Round the tail of a floor scrubber this cover hides the chassis edge and the tops of the wheels, while the squeegee works and lifts below it. From the floor and the middle of the drive axle: it stands on the chassis, which reaches 240 mm out and 165 mm behind with rear corners of 160 mm radius, and whose top is 169 mm high and takes M4 screws 216 mm each side and 71 mm behind; the front base cover ends 2 mm behind the axle; frame feet reach 226 mm out as far as 55 mm behind, and a tank 197 mm out and 160 mm behind; a 38 mm hose rises 163 mm behind on the centreline; and the upper covers overlap outside, 264 mm out and 198 mm behind, down to 154 mm, where the side panels' edges turn in to 259 mm out. The lifted squeegee's guide rollers reach 107 mm high, 254 to 300 mm out and 77 mm behind; splashes and kicks are normal, and 4,000 are needed a year.

What is left between these neighbours is a U-shaped band with a flange on top. The flange lies on the chassis at the sides; at the tail only 2 mm of it does, and round the tank's rear corners it hangs free. It is cut back round the frame feet, the tank and the hose, with 2 to 5 mm to spare at feet and tank. The lower edge rises from about 113 mm at the front to 133 mm at the tail; over the lifted guide rollers that leaves some 18 mm.

It is moulded in ABS, 3 mm thick. The wall flares downward by 1.2 degrees, so it releases from the mould. The ends toward the base cover lean by 3 degrees, because the mould's halves shut along them, and stay 1 mm clear of that cover.

Two screws hold it. A moulding this wide varies in size, so their holes are slots, 5.8 mm across the robot and 4.8 mm the other way.

The model, in build123d:

```python
"""Rear skirt. The skin of the whole base is shaped first, front cover included; the last split keeps its tail."""

import math
from functools import cache
from build123d import *

WALL = 3
DRAFT = 1
SHUT_OFF = 3
NOSE_AT = (0, -379, 140)
NOSE_LEAN = 35
NOSE_W = 100
DECK_Z, SKIRT_Z, NECK_Z = 172, 40, 222
BASE_SIDES = [(-50, -410, -90, 1500), (253.4, -80, 0, 8000), (0, 189, 90, 700), (-253.4, -60, 180, 8000), (-271, -280, 173, 2500)]
BASE_CORNERS = [135, 180, 180, -700, 72]
DECK_SIDES = [(-20, -356, -90, 1100), (256, -140, 0, 5000), (0, 215, 90, 900), (-258, -140, 180, 5000)]
DECK_CORNERS = [140, 100, 100, 118]
SLOPE_SIDES = [(-60, -441, -90, 1800), (304, -140, 0, 5000), (0, 260, 90, 900), (-330, -140, 180, 5000)]
SLOPE_CORNERS, SLOPE_Z, DECK_BLEND, SHOULDER_BLEND = [172, 100, 100, 110], 93, 8, 6
ARCH = [(-42, 20), (220, 20), (220, 134), (110, 131, 300), (-35, 107, 38)]
NECK = [(-238, -282, 120), (238, -282, 120), (238, 100), (-238, 100)]
DOOR_Y = (-276, -54)
DOOR_Z = 128
BASE_OPENING = [(-134, -277, 6), (134, -277, 6), (176, -255, 6), (176, -238, 6), (203, -238, 6), (228, -190, 6), (228, 58, 6), (202, 58, 6), (202, 163, 93), (24, 163, 6), (24, 184, 6)]
BASE_OPENING += [(-x, y, r) for x, y, r in BASE_OPENING[:1:-1]]
BUMPER_LEAD = (-116, 53)
BASE_SCREWS = [(s * x, y) for x, y in ((186, -247), (234, -10), (216, 71)) for s in (1, -1)]
BASE_SLOT = (5.8, 4.8)  # ISO 273 coarse for M4, and longer across the robot for the mouldings' shrinkage
BASE_SEAM_Y, BASE_GAP = 2, 1
CHASSIS_Z = DECK_Z - WALL
CUT, KEEP = Mode.SUBTRACT, Mode.INTERSECT


def tan(degrees):
    return math.tan(math.radians(degrees))


def level(z):
    """Sketch plane (x, y) that looks up."""
    return Plane.XY.offset(z)


def across(x):
    """Sketch plane (y, z) that looks along +x."""
    return Plane.YZ.offset(x)


def facing(y):
    """Sketch plane (x, z) that looks forward, along -y."""
    return Plane.XZ.offset(-y)


def leaning(at, lean):
    """Sketch plane that looks forward and leans back."""
    return Plane(at, x_dir=(1, 0, 0), z_dir=(0, -1, tan(lean)))


def box(u0, u1, v0, v1, r=0):
    return [(u0, v0, r), (u1, v0, r), (u1, v1, r), (u0, v1, r)]


def pad(w, h, r=0, at=(0, 0)):
    return box(at[0] - w / 2, at[0] + w / 2, at[1] - h / 2, at[1] + h / 2, r)


def stadium(w, h, at=(0, 0)):
    return pad(w, h, min(w, h) / 2, at)


def polygon_runs(corners, grow=0):
    """Lines and arcs (start, end, centre, sweep) of a polygon (u, v, corner radius), offset outward by grow."""
    points = [Vector(c[0], c[1]) for c in corners]
    if sum(a.cross(b).Z for a, b in zip(points, points[1:] + points[:1])) < 0:
        return polygon_runs(corners[::-1], grow)
    arcs = []
    for k, p in enumerate(points):
        a, b = (p - points[k - 1]).normalized(), (points[(k + 1) % len(points)] - p).normalized()
        turn = math.atan2(a.cross(b).Z, a.dot(b))
        out_a, out_b = Vector(a.Y, -a.X), Vector(b.Y, -b.X)
        p += (out_a + out_b) * (grow / (1 + out_a.dot(out_b)))
        r = corners[k][2] if len(corners[k]) > 2 else 0
        r = math.copysign(r, turn) + grow if r else 0
        reach = r * math.tan(turn / 2)
        arcs.append((p - a * reach, p + b * reach, p - a * reach - out_a * r, math.degrees(turn)))
    runs = [run for arc, after in zip(arcs, arcs[1:] + arcs[:1]) for run in (arc, (arc[1], after[0], None, 0))]
    return [run for run in runs if (run[1] - run[0]).length > 1e-6]


def plan_runs(sides, corners, grow=0):
    """The same for a plan of crowned sides that are joined by tangent corner arcs."""
    circles = [(Vector(x, y) - Vector(r, 0).rotate(Axis.Z, heading), r) for x, y, heading, r in sides]
    joins = []
    for (c1, r1), (c2, r2), r in zip(circles, circles[1:] + circles[:1], corners):
        span, way = (c2 - c1).length, (c2 - c1).normalized()
        along = (span ** 2 + (r1 - r) ** 2 - (r2 - r) ** 2) / (2 * span)
        centre = c1 + way * along + Vector(-way.Y, way.X) * math.copysign(math.sqrt((r1 - r) ** 2 - along ** 2), r)
        joins.append((centre, r, (centre - c1).normalized(), (centre - c2).normalized()))
    arcs = [arc for circle, before, join in zip(circles, joins[-1:] + joins, joins) for arc in ((*circle, before[3], join[2]), join)]
    return [(c + a * (r + grow), c + b * (r + grow), c, math.degrees(math.atan2(a.cross(b).Z, a.dot(b)))) for c, r, a, b in arcs]


def rim(runs, z=0):
    up = Vector(0, 0, z)
    return Wire([Edge.make_three_point_arc(a + up, c + (a - c).rotate(Axis.Z, sweep / 2) + up, b + up) if sweep else Edge.make_line(a + up, b + up) for a, b, c, sweep in runs])


def shape(plane, corners, grow=0):
    """A polygon with rounded corners, as a face on the plane."""
    return plane.from_local_coords(Face(rim(polygon_runs(corners, grow))))


def frustum(low, z0, high, z1):
    """The solid between two offsets of one outline: planes and cones only."""
    faces = [Face(rim(low, z0)), Face(rim(high, z1))]
    for (a, b, centre, sweep), (p, q, _, _) in zip(low, high):
        a, b, p, q = a + (0, 0, z0), b + (0, 0, z0), p + (0, 0, z1), q + (0, 0, z1)
        faces.append(Face.revolve(Edge.make_line(a, p), abs(sweep), Axis(centre, (0, 0, sweep))) if sweep else Face(Wire.make_polygon([a, b, q, p])))
    return Solid(Shell(faces))


def drafted(plane, corners, depth, draft=DRAFT, grow=0):
    """A polygon drawn depth along the plane's normal, narrowing by the draft angle as it goes."""
    return plane.from_local_coords(frustum(polygon_runs(corners, grow), 0, polygon_runs(corners, grow - abs(depth) * tan(draft)), depth))


def behind(plane, offset=0):
    return Solid.make_box(1600, 1600, 900, plane.offset(offset - 900).shift_origin(plane.from_local_coords((-800, -800, offset - 900))))


NOSE_PLANE = leaning(NOSE_AT, NOSE_LEAN)


def base_plan(z, grow=0):
    return plan_runs(BASE_SIDES, BASE_CORNERS, grow + (DECK_Z - z) * tan(1.2))


@cache
def base_wall(grow=0, z0=0, z1=190):
    return frustum(base_plan(z0, grow), z0, base_plan(z1, grow), z1)


@cache
def base_form(grow=0):
    """Upright skirt, sloping shoulder and flat deck; with grow = -WALL, the room inside."""
    with BuildPart() as form:
        add(Solid.make_loft([rim(plan_runs(SLOPE_SIDES, SLOPE_CORNERS, grow / 2), SLOPE_Z + grow), rim(plan_runs(DECK_SIDES, DECK_CORNERS, grow / 2), DECK_Z + grow)], True))
        fillet(form.edges().group_by(Axis.Z)[-1], DECK_BLEND + grow)
        add(base_wall(grow), mode=KEEP)
        add(base_wall(grow, grow, SLOPE_Z + 5))
        skirt = [e for f in form.faces() if abs(f.normal_at().Z) < 0.06 for e in f.edges()]
        fillet([e for e in skirt if skirt.count(e) == 1 and e.center().Z > SLOPE_Z], SHOULDER_BLEND + grow)
    return form.part.solid()


NOSE_MOUTH = (NOSE_W + 1.5, 31, (0, NOSE_AT[2] + 1))


def nose_pocket(grow=0):
    return drafted(facing(-355), stadium(*NOSE_MOUTH), 60, -DRAFT if grow == 0 else 0, grow) - behind(NOSE_PLANE, -grow)


def door_opening(grow=0):
    return drafted(across(235), box(*DOOR_Y, -30, DOOR_Z, 8), 40, 0, grow)


def neck(grow=0):
    """A wall on the front cover's deck, which the last split takes away; it thins toward its top edge."""
    return drafted(level(DECK_Z), NECK, NECK_Z - DECK_Z - grow, -0.6 if grow else 0.6, grow)


def neck_wall():
    """The neck with its rounded roots, as it stands on the deck."""
    with BuildPart() as wall:
        add(neck() - neck(-WALL))
        extrude(shape(level(DECK_Z), NECK, 2 * WALL), -WALL)
        fillet([e for e in wall.edges() if abs(e.center().Z - DECK_Z) < 1e-3 and e.distance_to(neck()) < WALL], WALL / 2)
        split(bisect_by=level(DECK_Z))
        add(drafted(across(-260), [(-300, 160), (-20, 160), (-62, 230), (-300, 230)], 520, 0), mode=KEEP)
    return wall.part


def lead_notch():
    """A cable's notch in the front cover; this part has none of it."""
    x, top = BUMPER_LEAD[0], BUMPER_LEAD[1] + 4
    return drafted(facing(-395), [(x - 5, SKIRT_Z - 1), (x + 5, SKIRT_Z - 1), (x + 3.5, top, 3), (x - 3.5, top, 3)], 25, 0)


def nose_cuts():
    return [nose_pocket(), drafted(facing(-385), stadium(NOSE_W - 19, 14, (0, NOSE_AT[2])), -18)]


@cache
def base_skin():
    with BuildPart() as cover:
        add(base_form())
        add(base_form(-WALL) - nose_pocket(WALL), mode=CUT)
        split(bisect_by=level(SKIRT_Z))
        add(neck_wall())
        extrude(shape(across(0), ARCH), 300, both=True, mode=CUT)
        add(door_opening(), mode=CUT)
        add(lead_notch(), mode=CUT)
        add(drafted(level(CHASSIS_Z - 1), BASE_OPENING, WALL + 2, 0), mode=CUT)
        extrude([shape(level(CHASSIS_Z), stadium(*BASE_SLOT, spot)) for spot in BASE_SCREWS], WALL, mode=CUT)
        for cut in nose_cuts():
            add(cut, mode=CUT)
    return cover.part


BASE_SEAM = leaning((0, BASE_SEAM_Y, DECK_Z), -SHUT_OFF)

with BuildPart() as skirt:
    add(base_skin())
    split(bisect_by=BASE_SEAM.offset(-BASE_GAP), keep=Keep.BOTTOM)

result = skirt.part
```
